The robot's microphone sits behind a grille in its right ear, and the loudspeaker plays in the left one. Design the piece that holds the microphone there, lets it hear the room and shields it from sound and rattle inside the head.

The datum is the ear's axis. A round collar on the inside of the ear has a bore of 7.8 mm at its mouth, narrowing to 7.7 mm, and is 3.6 mm deep. It ends at the domed back of the grille, which has one 1.2 mm hole on the axis and five more on a radius of 3.1 mm. The microphone is a capsule 4 mm across and 1.5 mm thick. It faces the grille, and two thin wires leave its back within 1.3 mm of the axis.

The only load is a light tug on the wires. It lives in room air, and the line fits 50,000 a year by hand, without glue.

To seal and to damp at once, the holder has to be soft, so it is a silicone plug from a two-plate mould.

It is 8.2 mm across, 0.4 mm tighter than the collar's mouth, and stays in by its own squeeze. Its length of 3.6 mm fills the collar, and a 0.3 mm chamfer leads it in and beds it against the domed grille.

The capsule sits in a socket of 3.6 mm, again 0.4 mm tight. Behind it a lip narrows to 3 mm, which holds the capsule against a tug yet leaves the wires free. The lip stretches over the core when the part is stripped, and over the capsule when it is fitted.

In front, a shallow recess of 6.6 mm gathers sound from the six holes and passes it on through a 2.4 mm hole. The capsule therefore hears the room through the grille, with rubber all round its side. Only the middle 3 mm of its back lies open to the inside of the head, so it has to be an omnidirectional capsule, whose back is closed.

CAD program (CadQuery, mm):

```python
"""Microphone boot."""

import cadquery as cq

BOOT_D = 8.2
BOOT_L = 3.6
MIC_DEPTH = 1.4

back = -MIC_DEPTH - 1.5

# socket for the 4015 capsule, with a lip behind it
socket = (
    cq.Workplane("XZ")
    .polyline([
        (0, -MIC_DEPTH),
        (1.8, -MIC_DEPTH),
        (1.8, back),
        (1.5, back),
        (1.5, back - 0.4),
        (1.7, -BOOT_L),
        (0, -BOOT_L),
    ])
    .close()
    .revolve(360, (0, 0), (0, 1))
)

boot = (
    cq.Workplane("XY")
    .circle(BOOT_D / 2)
    .extrude(-BOOT_L)
    .faces(">Z")
    .edges()
    .chamfer(0.3)
    .cut(socket)
    .faces(">Z")
    .workplane(origin=(0, 0, 0))
    .cboreHole(2 * 1.2, BOOT_D - 2 * 0.8, 0.6)
)

result = boot
```
